Ties the top of a carriage's axle unit together and carries a wire feeder and a safety line.

- Datum: the axle's middle. X points outward, Y along the axle, Z up.
- Axle block below: top at Z 26, M5 threads at (−18, ±24). It is open beneath the bar for X over −14.5 and Y within ±32.
- Bogie plates at both ends: inner faces at Y ±84, each held by an M4 screw along Y at X 0, Z 30.
- Feeder bracket: rests at Z 34, its leg against a face at X 14; M5 screws from above at (2, −63) and (2, −49).
- Safety line: a shackle with a 12 mm pin, near the middle; a jerk of 1.7 kN upward.
- Outdoor site use.
- 120 a year.

Block and bracket leave 8 mm of height and the bogies set the length of 168 mm, so this is a flat bar, milled from 6061 and anodised. It is 40 mm wide, from X −26 to 14.

The shackle's hole is 14 mm, at (0, 4), over the opening in the block, so the pin can pass right through. Both its edges have a 1 mm chamfer. The pin stands upright, so the shackle's bow lies out past the bar's edge and the line pulls there, about 40 mm from the pin and 58 mm from the line of the two block screws. Counting only the 48 mm of width between them, the bar bends with 1,700 × 58 / (48 × 8² / 6) = 193 MPa, still below the 275 MPa yield of 6061-T6, but not by much. The jerk also prises the bar up about its edge at X −26, 8 mm behind the screws. Each screw then takes 1,700 × 66 / 8 / 2 = 7.0 kN, so both must be of class 10.9, which with this head breaks at about 11.8 kN.

The block screws are countersunk, so the top stays flat. The bracket's M5 threads go through the full 8 mm. The end threads are M4, 11 mm deep, in the middle of the thickness.

The part in OpenSCAD (millimetres):

```openscad
// Feeder bar.

$fn = 96;
eps = 0.01;

SIDES = [1, -1];

function both(half, middle = 0) = [middle - half, middle + half];
function size(span) = span[1] - span[0];

PITCH_M4 = 0.7;
CLEAR_M5 = 5.5;
CSK = 2.24;  // ISO 10642 head, in diameters
TOP_BAR = [[-26, 14], both(84), [26, 34]];
TOP_BAR_SCREWS = [for (y = both(24)) [-18, y]];
TIE_Z = 30;
TETHER_AT = [0, 4];
TETHER_D = 14;  // the hole for a safety line's shackle; a snatch of 1.7 kN at the shackle's bow bends the feeder bar with about 193 MPa
FEEDER_Y = 56;
FEEDER_BRACKET_SCREWS = [for (y = both(7)) [2, y]];

x = TOP_BAR[0];
y = TOP_BAR[1];
z = TOP_BAR[2];

// A plain hole up from the origin, with a lead-in chamfer and a drill's point if asked for.
module hole(d, depth, lead = 0, point = false) {
    mouth = lead > 0 ? [[d / 2 + lead + eps, -eps], [d / 2, lead]] : [[d / 2, -eps]];
    tip = point ? d / 2 * tan(20) : 0;
    rotate_extrude()
        polygon(concat([[0, -eps]], mouth, [[d / 2, depth], [0, depth + tip]]));
}

module countersunk(m, clear, depth) {
    hole(clear, depth, lead = (CSK * m - clear) / 2);
}

// A blind thread at its major diameter, drilled three pitches deeper.
module tapped(m, pitch, depth) {
    hole(m, depth);
    hole(m - pitch, depth + 3 * pitch, point = true);
}

module top_bar() {
    difference() {
        translate([x[0], y[0], z[0]])
            cube([size(x), size(y), size(z)]);

        for (at = TOP_BAR_SCREWS)
            translate([at[0], at[1], z[1]])
                mirror([0, 0, 1])
                    countersunk(5, CLEAR_M5, size(z) + eps);

        for (side = SIDES)
            translate([0, side * y[1], TIE_Z])
                rotate([side * 90, 0, 0])
                    tapped(4, PITCH_M4, 11);
    }
}

difference() {
    top_bar();

    // Tether hole, chamfered at both faces
    translate([TETHER_AT[0], TETHER_AT[1], z[0]])
        hole(TETHER_D, size(z) / 2 + eps, lead = 1);
    translate([TETHER_AT[0], TETHER_AT[1], z[1]])
        mirror([0, 0, 1])
            hole(TETHER_D, size(z) / 2 + eps, lead = 1);

    // Through threads for the feeder bracket
    for (at = FEEDER_BRACKET_SCREWS)
        translate([at[0], at[1] - FEEDER_Y, z[0]])
            hole(5, size(z) + eps);
}
```
